This part carries an adjustable driven tool holder in a lathe's disc turret. Sizes in mm from the shank's axis and the seat; Y points to the turret's rim.
- Turret: toothed shank to ISO 10889, Ø30 x 45; seat 64 x 80; Ø14 coolant socket at X -12.5, Y 21.7; rim 12 proud of the seat from Y 42 out.
- Fork: flat joint 25 below the seat, Y -40 to 59; coolant leaves at X -18, Y -29.5; grease enters its gear room at X 14, Y 31; up to 156 Nm in the XZ plane.
- Drive shaft on the axis: 12 x 28 x 8 ball bearing 12 to 20 below the seat, 12 x 16 x 10 needle bearing 31 to 41 above. Its gear meshes as the plate is lowered.
- Second shaft at Y 40: 8 x 22 x 7 bearing, 17.5 to 24.5 below.
- An alignment block fits either side.
- Emulsion at 20 bar; 300 a year.

The turret sets the top of this part; the fork and two shafts set its underside. I mill shank and plate as one piece of 16MnCr5 and case harden it, because the turret's rack bears on the teeth. The toothed flat leaves 2.5 mm of wall over the needle bearing.

From Y 40 out the plate steps down 14 mm. That clears the rim by 2 mm and leaves a 3 mm roof over the second shaft's bearing.

Four M6 screws hold the fork. The far pair stands 57.5 mm from the tipping edge, so bending adds at most 156 Nm / (2 x 0.0575 m) = 1.36 kN to each. Two 5 mm dowel holes guide the plate before the gears meet, and an M6 jacking thread parts the joint.

Coolant runs through a 3 mm way, gun-drilled from the front edge and plugged there. The ball bearing's shoulder is relieved to 24 mm, so it touches the outer ring only.

CAD program (build123d, mm):

```python
"""Shank plate, shank up. Z counts from a point 86 mm below the seat, so the seat lies at FACE."""

from math import cos, radians, sin, tan
from build123d import *

PRESS = 0.02
EDGE = 0.5
LEAD, LEAD_D = 1, 0.7  # lead-in for a seal or bearing: along the axis, and on the diameter
DRILL_POINT = 140
PITCH = {2.5: 0.45, 3: 0.5, 4: 0.7, 5: 0.8, 6: 1, 8: 1.25, 10: 1, 15: 1, 32: 1.5}
CLEARANCE = {2.5: 2.9, 3: 3.4, 4: 4.5, 5: 5.5, 6: 6.6}
WIDTH, FRONT, BACK = 64, -40, 59
TAPER, FRONT_TAPER, BACK_TAPER = 15, 7, 14
SEAM = 61
STEP = 72
FACE = 86
STEP_Y = 40
STEP_CHAMFER = 7.5
PLATE_SCREWS = [(x, y) for x in (-25.5, 25.5) for y in (-29, 29)]
PLATE_CBORE = 10.5
PLATE_SEAT = 79.8
DOWELS = [(26, 19), (-26, -19)]
DOWEL_D = 5
DOWEL_PROUD = 12
JACK, JACK_TAP, GREASE_PORT = (0, -34), 10, (14, 31)  # a plate screw in the jacking thread opens the seam
SHANK_D, SHANK_TOP, SHANK_LEAD, NECK_D, NECK_W = 30, FACE + 45, 2, 28, 2.5
FLAT, FLAT_FROM = 12, FACE + 7
RACK_FROM, RACK_PITCH, RACK_COUNT, RACK_DEPTH, RACK_R = FACE + 12, 4, 8, 1.8, 0.75
INLET_D, INLET_DEPTH, INLET_R, INLET_ANGLE = 14, 11.5, 25, 120  # over the turret's coolant pin
INLET = (INLET_R * cos(radians(INLET_ANGLE)), INLET_R * sin(radians(INLET_ANGLE)))
PLUG_X, PLUG_Z, PLUG_TAP = -19, 77, 6.4
GALLERY_X, GALLERY_Z = PLUG_X + 0.4, PLUG_Z - 0.4  # set off from the plate screw
DOWN_X = -18
WAY_Y = -29.5
WAY_D = 3
BLOCK_SCREWS = [(-9, 74), (9, 74)]
BLOCK_TAP = 7
BLOCK_PIN_Z, BLOCK_PIN_D, BLOCK_PIN_DEPTH = 77.5, 3, 6.5
SPUR_MODULE = 1.25
INPUT_TEETH = 40
OFFSET_TEETH = 24
OFFSET = SPUR_MODULE * (INPUT_TEETH + OFFSET_TEETH) / 2
B6001 = (12, 28, 8)
B608 = (8, 22, 7)
HK1210 = (12, 16, 10)
INPUT_BRG = 66
NEEDLE_BRG = 117
TOP_BRG = 61.5
BORE_CLIP_W, BORE_CLIP_D = 1.3, 29.4  # DIN 472
SHAFT_WAY = 15.5
INPUT_RELIEF = (24, 0.5)
UP = (Align.CENTER, Align.CENTER, Align.MIN)
CUT = Mode.SUBTRACT


def turned(outline):
    with BuildPart() as body:
        with BuildSketch(Plane.XZ):
            Polygon(*[(d / 2, z) for d, z in outline], align=None)
        revolve(axis=Axis.Z)
    return body.part


def solid(outline):
    return turned([(0, outline[0][1]), *outline, (0, outline[-1][1])])


def ring(bore, outside, width, z=0):
    return turned([(bore, z), (outside, z), (outside, z + width), (bore, z + width)])


def point_length(d):
    return d / 2 / tan(radians(DRILL_POINT / 2))


def core_depth(m, thread):
    return thread + 1.6 * PITCH[m]


def bore(places, along, d, depth):
    """Flat-bottomed holes in the piece that is being built."""
    with Locations(*[Plane(p, z_dir=along) for p in places]):
        Cylinder(d / 2, depth, align=UP, mode=CUT)


def drill(places, along, d, depth, sink=0):
    """Holes that end in the drill's point, countersunk to the diameter sink."""
    mouth = [(sink, 0), (d, (sink - d) / 2)] if sink else [(d, 0)]
    hole = turned([(0, 0), *mouth, (d, depth), (0, depth + point_length(d))])
    with Locations(*[Plane(p, z_dir=along) for p in places]):
        add(hole, mode=CUT)


def tap(places, along, m, thread, sink=0):
    drill(places, along, m - PITCH[m], core_depth(m, thread), sink)
    bore(places, along, m, thread)


def lead_in(place, along, d):
    mouth = solid([(d + LEAD_D, 0), (d, LEAD)])
    with Locations(Plane(place, z_dir=along)):
        add(mouth, mode=CUT)


def plate_plan():
    side, slope = WIDTH / 2, tan(radians(TAPER))
    half = [(side - FRONT_TAPER * slope, FRONT), (side, FRONT + FRONT_TAPER), (side, BACK - BACK_TAPER), (side - BACK_TAPER * slope, BACK)]
    return half + [(-x, y) for x, y in reversed(half)]


SHANK = [(SHANK_D, FACE), (SHANK_D, SHANK_TOP - SHANK_LEAD), (SHANK_D - SHANK_LEAD, SHANK_TOP)]

with BuildPart() as plate:
    with BuildSketch(Plane.XY.offset(SEAM)):
        Polygon(*plate_plan(), align=None)
    extrude(amount=FACE - SEAM)
    with BuildSketch(Plane.YZ):  # step that clears the turret's rim
        Polygon((STEP_Y, FACE), (STEP_Y, STEP), (BACK - STEP_CHAMFER, STEP), (BACK, STEP - STEP_CHAMFER), (BACK, FACE), align=None)
    extrude(amount=WIDTH, both=True, mode=CUT)
    add(solid(SHANK))
    add(ring(NECK_D, SHANK_D, NECK_W, FACE), mode=CUT)
    with BuildSketch(Plane.YZ) as rack:  # toothed flat
        with Locations(*[(-FLAT, RACK_FROM + k * RACK_PITCH) for k in range(RACK_COUNT)]):
            RegularPolygon(RACK_DEPTH, 4)
        with Locations((-FLAT, FLAT_FROM)):
            Rectangle(SHANK_D, SHANK_TOP - FLAT_FROM, align=(Align.MAX, Align.MIN))
        fillet(rack.vertices().group_by(Axis.X)[-1], RACK_R)
    extrude(amount=SHANK_D, both=True, mode=CUT)
    # bearing seats
    bore([(0, 0, SEAM)], (0, 0, 1), SHAFT_WAY, SHANK_TOP - SEAM)
    bore([(0, 0, SEAM)], (0, 0, 1), B6001[1], INPUT_BRG + B6001[2] - SEAM)
    bore([(0, 0, INPUT_BRG + B6001[2])], (0, 0, 1), *INPUT_RELIEF)  # the shoulder touches the outer ring only
    bore([(0, 0, INPUT_BRG)], (0, 0, -1), BORE_CLIP_D, BORE_CLIP_W)
    bore([(0, 0, NEEDLE_BRG)], (0, 0, 1), HK1210[1] - PRESS, SHANK_TOP - NEEDLE_BRG)
    lead_in((0, 0, SHANK_TOP), (0, 0, -1), HK1210[1] - PRESS)
    bore([(0, OFFSET, SEAM)], (0, 0, 1), B608[1], TOP_BRG + B608[2] + EDGE - SEAM)  # the ring floats
    lead_in((0, OFFSET, SEAM), (0, 0, 1), B608[1])
    bore([(x, y, SEAM) for x, y in PLATE_SCREWS], (0, 0, 1), CLEARANCE[6], FACE - SEAM)
    bore([(x, y, PLATE_SEAT) for x, y in PLATE_SCREWS], (0, 0, 1), PLATE_CBORE, FACE - PLATE_SEAT)
    drill([(x, y, SEAM) for x, y in DOWELS], (0, 0, 1), DOWEL_D, DOWEL_PROUD + 1, sink=DOWEL_D + 1)
    bore([(*JACK, SEAM)], (0, 0, 1), CLEARANCE[6], FACE - JACK_TAP - SEAM)
    bore([(*JACK, FACE)], (0, 0, -1), 6, JACK_TAP)
    bore([(*GREASE_PORT, FACE)], (0, 0, -1), 5 - PITCH[5], FACE - SEAM)
    bore([(*GREASE_PORT, FACE)], (0, 0, -1), 5, PLUG_TAP)
    # coolant
    bore([(*INLET, FACE)], (0, 0, -1), INLET_D, INLET_DEPTH)
    drill([(GALLERY_X, FRONT, GALLERY_Z)], (0, 1, 0), WAY_D, INLET[1] - FRONT)
    tap([(PLUG_X, FRONT, PLUG_Z)], (0, 1, 0), 5, PLUG_TAP, sink=6)
    drill([(DOWN_X, WAY_Y, SEAM)], (0, 0, 1), WAY_D, GALLERY_Z + 1 - SEAM)
    for side in (-1, 1):  # the alignment block fits either side
        tap([(side * WIDTH / 2, y, z) for y, z in BLOCK_SCREWS], (-side, 0, 0), 4, BLOCK_TAP, sink=5)
        drill([(side * WIDTH / 2, 0, BLOCK_PIN_Z)], (-side, 0, 0), BLOCK_PIN_D, BLOCK_PIN_DEPTH, sink=4)

result = plate.part
```
